A pusher motor has to be held in the tail of a foam drone, whose body is moulded in an upper and a lower half that meet at the thrust line.

- Motor: bolts on by four M3 threads, 6 mm deep, on a cross of 25 mm across and 19 mm up. The shaft's end is in the middle.
- It sits in a round tunnel of 50 mm bore, centred on the thrust line.
- The body's skin is about 37 mm above and below that line in the middle, and about 29 mm at 25 mm to either side.
- Cooling air and three 3 mm motor leads come from the front and must get past.
- Torque: 0.6 N·m at most. At launch, 11 g drags the 0.17 kg of motor and propeller backward with 18 N.
- The foam must hold it for good.
- One per drone, 300 a year.

A flat plate, caught in a slot across the tunnel, holds in both directions once the body's halves are glued round it. It is 58 × 56 mm, so it reaches 3 to 4 mm into the foam at its sides and nearly 9 mm at its corners. The corners take the torque, which a round disc would leave to the glue. Their 16 mm radius keeps them under the skin where the body falls away.

Thickness is 3 mm: M3 × 8 screws then reach 5 mm into the motor's 6 mm threads. The screw holes are 3.4 mm, and a 9 mm hole in the middle clears the shaft's end.

Four 11 mm holes on the diagonals pass the air and the leads. They leave at least 5 mm of wood to the screw holes.

Aircraft plywood is light and stiff and takes glue well. It is laser-cut, and painted against damp.

The model, in CadQuery:

```python
"""Motor mount."""

import math
import cadquery as cq

MOUNT_T = 3
MOUNT_W = 58
MOUNT_H = 56
MOTOR_SCREWS = [(-12.5, 0), (12.5, 0), (0, -9.5), (0, 9.5)]


def sin(a):
    return math.sin(math.radians(a))


def cos(a):
    return math.cos(math.radians(a))


MOUNT_HOLES = [(18 * cos(a), 18 * sin(a)) for a in (45, 135, 225, 315)]

mount = (
    cq.Workplane("XY")
    .rect(MOUNT_W, MOUNT_H)
    .extrude(MOUNT_T)
    .edges("|Z")
    .fillet(16)
)
mount = mount.cut(cq.Workplane("XY").circle(4.5).extrude(MOUNT_T))
mount = mount.cut(
    cq.Workplane("XY").pushPoints(MOTOR_SCREWS).circle(1.7).extrude(MOUNT_T)
)
mount = mount.cut(
    cq.Workplane("XY").pushPoints(MOUNT_HOLES).circle(5.5).extrude(MOUNT_T)
)

result = mount
```
